Behind a servo motor's stator, this shield carries the rear bearing, the resolver and the holding brake. Stations run rearward from its joint with the main housing; the brake housing's joint is at 9. Both have 85 mm bores, sealed by 81 × 2 O-rings. The bearing (35 × 11) starts at −28 and must slide under a wave spring needing 2 mm behind it. It sits inside an end winding of 61 mm bore. The resolver case, 52.37 mm, runs from −12 to 8, is turned to set it, then held by three M3 clamps on a 59 mm circle with heels at 7. The brake's plate, 77.95 × 3, seats at 18, with three M4 screws on a 66 mm circle. Four M5 tie bolts (±45, ±29) and four M4 cover screws (97 mm circle, diagonals) end here. A 4 mm dowel stands 5 mm out of the main housing, 19 to the right seen from the rear and 44 down, and sets the shield's angle. Leads with 8 mm plugs pass at ±14 across, 30.6 up; one lead earths the shield. Loads are 213 N radial and 6.5 Nm; 3,000 a year.

Three stepped seats, two spigots and several bosses would be mostly swarf from solid. A380 is die-cast instead and turned from both sides.

The bearing hub is 42 mm outside, so it fits inside the winding with a 3.5 mm wall. Its bore has 0.02 mm of play and lets the outer ring follow the spring. A 3 mm wall parts the spring from the resolver, whose 52.4 mm seat lets it turn for setting. The web is 4 mm thick, with thicker bosses at the M3 threads and spot faces at 7 for the clamp heels.

Three pads rise from the web to carry the brake plate, and a 78 mm bore in the rear spigot centres it. That spigot is 12 mm long, to reach over the plate.

The 9 mm rim is tapped right through for the tie bolts and cover screws. Two 10 mm windows pass the plugs. A tapped M4 hole beside them takes the earth lug.

The part in CadQuery (millimetres):

```python
"""Rear shield.

The solid's z = 0 is its joint with the main housing, rearward positive and y up.
Constants ending in _AT count from the motor's mounting face, 138 ahead of that joint.
"""

import math
import cadquery as cq

FLANGE_T = 8
FLANGE_CORNER_D = 140
HOUSING_L = 130
SHIELD_T = 9
SHIELD_AT = FLANGE_T + HOUSING_L
BRAKE_HOUSING_AT = SHIELD_AT + SHIELD_T
SIDE_X = 47.5
TOP_Y = 48.5
PANEL_HALF = 12
PANEL_SLOPE = 20
TIE_X = 45
TIE_Y = 29
LUG_XY, LUG_W, LUG_BEAD_XY, LUG_BEAD_R = 49.7, 9.4, 42.3, 6.5
SOCKET_X = 14
DRAFT, CORE_DRAFT, STOCK, RIM_STOCK = 1.5, 2.5, 0.35, 0.25  # die castings; the rear shield's thick rim has the least stock
SPIGOT_D = 85
SPIGOT_PLAY = 0.05
SPIGOT_L = 8.5
SPIGOT_BORE = 78
GROOVE_D = 81.8
GROOVE_W = 2.65
GROOVE_FROM = 1.8
DOWEL_D = 4
DOWEL_OUT = 5
DOWEL_PLAY = 0.1
DOWEL_SPOT = (19, -44)
LEAD_IN = 0.5
TIE_D = 5
PITCH = {2.5: 0.45, 3: 0.5, 4: 0.7, 5: 0.8, 6: 1}
COVER_PCD = 97
REAR_BEARING, REAR_BEARING_AT = (15, 35, 11, 21.4, 6), 110  # 6202
REAR_HUB_D, REAR_HUB_AT, REAR_STOP_D = 42, 109.5, 27
WAVE_ROOM = 2
SLIDE_FIT = 0.02
RESOLVER_CASE_L = 20
RESOLVER_SEAT_D = 52.4
RESOLVER_AT = 126
RESOLVER_HUB_D, RESOLVER_HUB_AT, REAR_WEB_T, SPOT_D, SPOT_DEPTH = 59, 122.5, 4, 11.5, 0.5
CLAMP_PCD = 59
CLAMP_ANGLES = (12, 132, 252)
CLAMP_HEEL = 1
EARTH_R = 31.5
EARTH_ANGLE = 31
WINDOW_Y = 30.6
WINDOW_D = 10
BRAKE_PLATE_D = 78
BRAKE_AT = 156
BRAKE_PCD = 66
BRAKE_ANGLES = (90, 210, 330)
BRAKE_PLATE_T = 3
WAVE_END = REAR_BEARING_AT + REAR_BEARING[2] + WAVE_ROOM
CLAMP_AT = RESOLVER_AT + RESOLVER_CASE_L - CLAMP_HEEL  # the spot faces under the clamps' heels
REAR_WEB_AT = CLAMP_AT + SPOT_DEPTH  # rear face of the shield's web
REAR_SPIGOT_L = BRAKE_AT + BRAKE_PLATE_T - BRAKE_HOUSING_AT


def slope(degrees):
    return math.tan(math.radians(degrees))


def polar(r, degrees):
    return r * math.cos(math.radians(degrees)), r * math.sin(math.radians(degrees))


def four(x, y):
    return [(x, y), (-x, y), (-x, -y), (x, -y)]


TIE_HOLES, COVER_HOLES = four(TIE_X, TIE_Y), four(*polar(COVER_PCD / 2, 45))  # in the side lugs, and in the corner beads
BRAKE_HOLES = [polar(BRAKE_PCD / 2, a) for a in BRAKE_ANGLES]
CLAMP_HOLES = [polar(CLAMP_PCD / 2, a) for a in CLAMP_ANGLES]
EARTH_HOLE = polar(EARTH_R, EARTH_ANGLE)
WINDOWS = [(SOCKET_X, WINDOW_Y), (-SOCKET_X, WINDOW_Y)]  # power, signal
SHIELD_DOWEL_HOLE = (DOWEL_D + DOWEL_PLAY, DOWEL_OUT + 0.5)


def level(z):
    return cq.Workplane("XY", origin=(0, 0, z))


def bend(before, corner, after, radius):
    """Start, middle and end of the arc that rounds a corner."""
    u, v = (before - corner).normalized(), (after - corner).normalized()
    half = u.getAngle(v) / 2
    run = radius / math.tan(half)
    return corner + u * run, corner + (u + v).normalized() * (radius / math.sin(half) - radius), corner + v * run


def outline(corners, workplane):
    """A closed wire through corners (x, y), or (x, y, r) where they are rounded."""
    spots = [cq.Vector(c[0], c[1]) for c in corners]
    turns = [bend(spots[k - 1], spots[k], spots[(k + 1) % len(spots)], c[2]) if c[2:] else (spots[k],) for k, c in enumerate(corners)]
    last = turns[-1][-1]
    wire = workplane.moveTo(last.x, last.y)
    for turn in turns:
        if (turn[0] - last).Length > 1e-6:
            wire = wire.lineTo(turn[0].x, turn[0].y)
        if len(turn) == 3:
            wire = wire.threePointArc((turn[1].x, turn[1].y), (turn[2].x, turn[2].y))
        last = turn[-1]
    return wire.close()


def turned(*corners):
    """A round feature from its half section (r, z)."""
    return outline(corners, cq.Workplane("XZ")).revolve(360, (0, 0, 0), (0, 1, 0))


def all_round(quarter):
    """The first quadrant's corners, mirrored into the other three."""
    half = quarter + [(-x, y, *r) for x, y, *r in reversed(quarter)]
    return half + [(-x, -y, *r) for x, y, *r in half]


def tapped(d, thread_l, drill_l, point=140):
    """A blind tapped hole from z = 0 down."""
    core = (d - PITCH[d]) / 2
    return turned((0, 0), (d / 2, 0), (d / 2, -thread_l), (core, -thread_l), (core, -drill_l), (0, -drill_l - core * slope(90 - point / 2)))


def pin_hole(d, depth):
    """A blind hole from z = 0 down, with a lead-in."""
    return turned((0, 0), (d / 2 + 0.3, 0), (d / 2, -0.3), (d / 2, -depth), (0, -depth - d / 2 * slope(31)))


def spigot(face, way, length):
    """Path (r, z) of a turned spigot, from its tip back to the joint face."""
    r, tip = (SPIGOT_D - SPIGOT_PLAY) / 2, face + way * length
    return [(r - LEAD_IN, tip), (r, tip - way * 2 * LEAD_IN), (r, face)]


def oring_groove(face, way):
    ri, ro = GROOVE_D / 2, SPIGOT_D / 2 + 1
    z0, z1 = face + way * GROOVE_FROM, face + way * (GROOVE_FROM + GROOVE_W)
    return turned((ri, z0), (ro, z0), (ro, z1), (ri, z1))


def rim_corners():
    """Outline of the rim, with two lugs on each side and a bead at each corner."""
    lug0, lug1 = TIE_Y - LUG_W / 2, TIE_Y + LUG_W / 2
    return all_round([(SIDE_X, PANEL_HALF, 2), (SIDE_X - (lug0 - PANEL_HALF) * slope(PANEL_SLOPE), lug0, 1), (LUG_XY, lug0, 1), (LUG_XY, lug1, 1),
                      (LUG_BEAD_XY, lug1, 1), (LUG_BEAD_XY, LUG_BEAD_XY, LUG_BEAD_R), (lug1, LUG_BEAD_XY, 1),
                      (lug1, LUG_XY, 1), (lug0 + 0.3, LUG_XY, 1), (lug0 - 0.5, TOP_Y, 1)])


SHIELD_BEARING_BORE = [((REAR_BEARING[1] + SLIDE_FIT) / 2 + LEAD_IN, REAR_HUB_AT - SHIELD_AT), ((REAR_BEARING[1] + SLIDE_FIT) / 2, REAR_HUB_AT + LEAD_IN - SHIELD_AT),
                       ((REAR_BEARING[1] + SLIDE_FIT) / 2, WAVE_END - SHIELD_AT), (REAR_STOP_D / 2, WAVE_END - SHIELD_AT)]
SHIELD_RESOLVER_BORE = [(RESOLVER_SEAT_D / 2 + LEAD_IN, REAR_WEB_AT - SHIELD_AT), (RESOLVER_SEAT_D / 2, REAR_WEB_AT - 2 * LEAD_IN - SHIELD_AT), (RESOLVER_SEAT_D / 2, RESOLVER_AT - SHIELD_AT),
                        (REAR_STOP_D / 2, RESOLVER_AT - SHIELD_AT)]
SHIELD_BRAKE_BORE = [(BRAKE_PLATE_D / 2 + LEAD_IN, SHIELD_T + REAR_SPIGOT_L), (BRAKE_PLATE_D / 2, SHIELD_T + REAR_SPIGOT_L - LEAD_IN), (BRAKE_PLATE_D / 2, BRAKE_AT - SHIELD_AT)]
CLAMP_TAP, WINDOW_DEPTH = (3, 8, 9.5), 30


def shield_casting():
    out, core = slope(DRAFT), slope(CORE_DRAFT)
    front, back, rim = -SPIGOT_L - STOCK, SHIELD_T + REAR_SPIGOT_L + STOCK, SHIELD_T + RIM_STOCK
    nose, step, web = REAR_HUB_AT - STOCK - SHIELD_AT, RESOLVER_HUB_AT - SHIELD_AT, REAR_WEB_AT - SHIELD_AT
    wall0, wall1, ledge = WAVE_END - STOCK - SHIELD_AT, RESOLVER_AT + STOCK - SHIELD_AT, BRAKE_AT + STOCK - SHIELD_AT
    spigot_r, bearing_r, resolver_r, brake_r = SPIGOT_D / 2 + STOCK, REAR_BEARING[1] / 2 - STOCK, RESOLVER_SEAT_D / 2 - STOCK, BRAKE_PLATE_D / 2 - STOCK
    body = turned((REAR_STOP_D / 2 - STOCK, wall0), (bearing_r - (wall0 - nose) * core, wall0, 1), (bearing_r, nose), (REAR_HUB_D / 2, nose),
                  (REAR_HUB_D / 2 + (step - nose) * out, step, 1.5), (RESOLVER_HUB_D / 2 - 1, step, 1.5), (RESOLVER_HUB_D / 2, web - REAR_WEB_T, 1.5),
                  (SPIGOT_BORE / 2 - (web - REAR_WEB_T - front) * core, web - REAR_WEB_T, 1), (SPIGOT_BORE / 2, front), (spigot_r, front),
                  (spigot_r + SPIGOT_L * out, -RIM_STOCK, 0.8), (spigot_r + 2, -RIM_STOCK), (spigot_r + 2, rim), (spigot_r + REAR_SPIGOT_L * out, rim, 0.8), (spigot_r, back), (brake_r, back),
                  (brake_r - (back - web) * core, web, 1), (resolver_r, web), (resolver_r - (web - wall1) * core, wall1, 1),
                  (REAR_STOP_D / 2 - STOCK - (wall1 - wall0) * core, wall1))
    brake_pads = level(web - 1).polarArray(BRAKE_PCD / 2 + 2, BRAKE_ANGLES[0], 360, 3).slot2D(4 + 9.4, 9.4).extrude(ledge - web + 1, taper=CORE_DRAFT)
    clamp_boss = cq.Solid.makeCone(3.2, 3.5, CLAMP_TAP[2])
    earth_boss = cq.Solid.makeCone(3.8, 4, 4)
    return (
        outline(rim_corners(), level(-RIM_STOCK))
        .extrude(SHIELD_T + 2 * RIM_STOCK, taper=DRAFT)
        .cut(level(-back).circle(spigot_r + 2).extrude(2 * back))
        .union(body)
        .union(brake_pads)
        .union(level(web - CLAMP_TAP[2] - 3).pushPoints(CLAMP_HOLES).eachpoint(lambda loc: clamp_boss.moved(loc), True))
        .union(level(web - REAR_WEB_T - 3).pushPoints([EARTH_HOLE]).eachpoint(lambda loc: earth_boss.moved(loc), True))
    )


far, back = FLANGE_CORNER_D, SHIELD_T + REAR_SPIGOT_L
nose, ledge = REAR_HUB_AT - SHIELD_AT, BRAKE_AT - SHIELD_AT
turning = turned((0, -40), (far, -40), (far, 0), *reversed(spigot(0, -1, SPIGOT_L)), (SPIGOT_BORE / 2 - 2, -SPIGOT_L), (SPIGOT_BORE / 2 - 2, nose), *SHIELD_BEARING_BORE,
                 *reversed(SHIELD_RESOLVER_BORE), (RESOLVER_SEAT_D / 2 + LEAD_IN, ledge), *reversed(SHIELD_BRAKE_BORE),
                 *spigot(SHIELD_T, 1, REAR_SPIGOT_L), (far, SHIELD_T), (far, 40), (0, 40))
clamp_tap = tapped(*CLAMP_TAP).val()
clamp_spots = level(CLAMP_AT - SHIELD_AT).pushPoints(CLAMP_HOLES)

result = (
    shield_casting()
    .cut(turning)
    .cut(oring_groove(0, -1))
    .cut(oring_groove(SHIELD_T, 1))
    .cut(level(0).pushPoints(TIE_HOLES).circle(TIE_D / 2).extrude(SHIELD_T))
    .cut(level(0).pushPoints([*BRAKE_HOLES, EARTH_HOLE, *COVER_HOLES]).circle(4 / 2).extrude(back))
    .cut(clamp_spots.circle(SPOT_D / 2).extrude(2 * SPOT_DEPTH))
    .cut(clamp_spots.eachpoint(lambda loc: clamp_tap.moved(loc), True))
    .cut(pin_hole(*SHIELD_DOWEL_HOLE).rotate((0, 0, 0), (1, 0, 0), 180).translate((*DOWEL_SPOT, 0)))
    .cut(level(back).pushPoints(WINDOWS).circle(WINDOW_D / 2).extrude(-WINDOW_DEPTH))
)
```
